Background: an ATV guard has a main tube across the nose and a hoop below it. This member joins the two on the left side and carries the bracket that bolts to the chassis.

Requirements, with points as (out, back, up) in mm from a datum on the middle plane:
- Top end on the 38 mm main tube, from below, at (138, 25, 10).
- Bottom end on the 32 mm lower hoop, from above, at (133, 72, -241). The hoop runs straight across there.
- Both of these tubes have a 4 mm vent hole inside the joint, so this part, welded shut at both ends, needs none of its own.
- The chassis bolt is at (66, 142, -166). A bracket of 6 mm plate runs forward from it and is welded to this part about 156 below the datum. Its bending grows with the sideways distance from bolt to strut.
- 1,350 N rearward at the bottom end, held by the bracket.
- 1,500 a year, for outdoor use.

A straight strut would pass about 135 mm out at the bracket's height, 69 mm from the bolt. I bend it inward at a knee, so that its axis is 105 mm out there. The offset falls to 39 mm, and the bracket's bending falls with it.

The bottom end lies 85 mm below the bracket and 28 mm outside it, a lever of 89 mm, so the load gives 1,350 x 89 = 120 N·m. In 32 x 2 S235 tube that is 90 MPa. The wall follows from the weld: 6 mm plate on 2 mm is a ratio of 3 to 1, and on 1.5 mm it would be 4 to 1.

The single bend is about 51° on an 80 mm radius. Both ends are coped, the top with a 38 mm saw and the foot with a 32 mm one. The two saddles must be at the right turn to each other, so the tube is notched in a fixture after bending.

The model, in FreeCAD:

```python
"""Left strut."""

import math
import FreeCAD as App
import Part
from FreeCAD import Vector

MAIN_D = 38  # main tube
HOOP_D = 32  # hoops and struts
MOUNT_WALL = 2  # strut, to which the 6 mm bracket is welded
TUBE_BEND_R = 80  # on the centre line
SAW_RUN = 45  # of the hole saw, to either side of a saddle
NOSE = (0, 0, 0)  # main tube, from its middle outward
DIP = (256, 46, 18)
KNEE = (84, 16, -93)  # strut
CHIN = (184, 72, -241)  # lower hoop
STRUT_AT = 140  # main tube, from its middle
STRUT_FOOT_AT = 133  # lower hoop, from its middle
OUT, BACK, UP = Vector(0, 1, 0), Vector(0, 0, -1), Vector(-1, 0, 0)  # the vehicle's directions


def spot(corner):
    """A corner's place, seen from the strut's knee."""
    out, back, up = (c - k for c, k in zip(corner, KNEE))
    return OUT * out + BACK * back + UP * up


def way(start, end):
    return (end - start).normalize()


def blank_end(end, run_d):
    """A coped end is cut square where its bore meets the other tube, so that its ears keep their wall."""
    bore_r = HOOP_D / 2 - MOUNT_WALL
    return end + way(end, knee) * round(math.sqrt((run_d / 2) ** 2 - bore_r ** 2))


def saddle_cut(end, along, run_d):
    """One pass of the hole saw along a straight tube, centred where the strut's axis meets its surface."""
    lean = way(end, knee).dot(along)
    centre = end + along * (run_d / 2 * lean / math.sqrt(1 - lean ** 2))
    return Part.makeCylinder(run_d / 2, 2 * SAW_RUN, centre - along * SAW_RUN, along)


def sweep_circle(radius):
    profile = Part.Wire(Part.Circle(start, into, radius).toShape())
    return path.makePipeShell([profile], True, False)


knee = spot(KNEE)

# The main tube is bent at the nose, so its middle lies on an arc
main_along = way(spot(NOSE), spot(DIP))
half_bend = main_along.getAngle(OUT)
head = spot(NOSE) + main_along * (STRUT_AT + TUBE_BEND_R * (math.tan(half_bend) - half_bend))

# The lower hoop runs straight across between its chins
foot = spot((STRUT_FOOT_AT, CHIN[1], CHIN[2]))

# Centre line of the blank
start, end = blank_end(head, MAIN_D), blank_end(foot, HOOP_D)
into, onward = way(start, knee), way(knee, end)
half_turn = into.getAngle(onward) / 2
setback = TUBE_BEND_R * math.tan(half_turn)
bend_start, bend_end = knee - into * setback, knee + onward * setback
bend_middle = knee + way(into, onward) * (TUBE_BEND_R / math.cos(half_turn) - TUBE_BEND_R)
path = Part.Wire([
    Part.LineSegment(start, bend_start).toShape(),
    Part.Arc(bend_start, bend_middle, bend_end).toShape(),
    Part.LineSegment(bend_end, end).toShape(),
])

blank = sweep_circle(HOOP_D / 2).cut(sweep_circle(HOOP_D / 2 - MOUNT_WALL))

result = (
    blank
    .cut(saddle_cut(head, main_along, MAIN_D))
    .cut(saddle_cut(foot, OUT, HOOP_D))
    .removeSplitter()
)
Part.show(result)
```
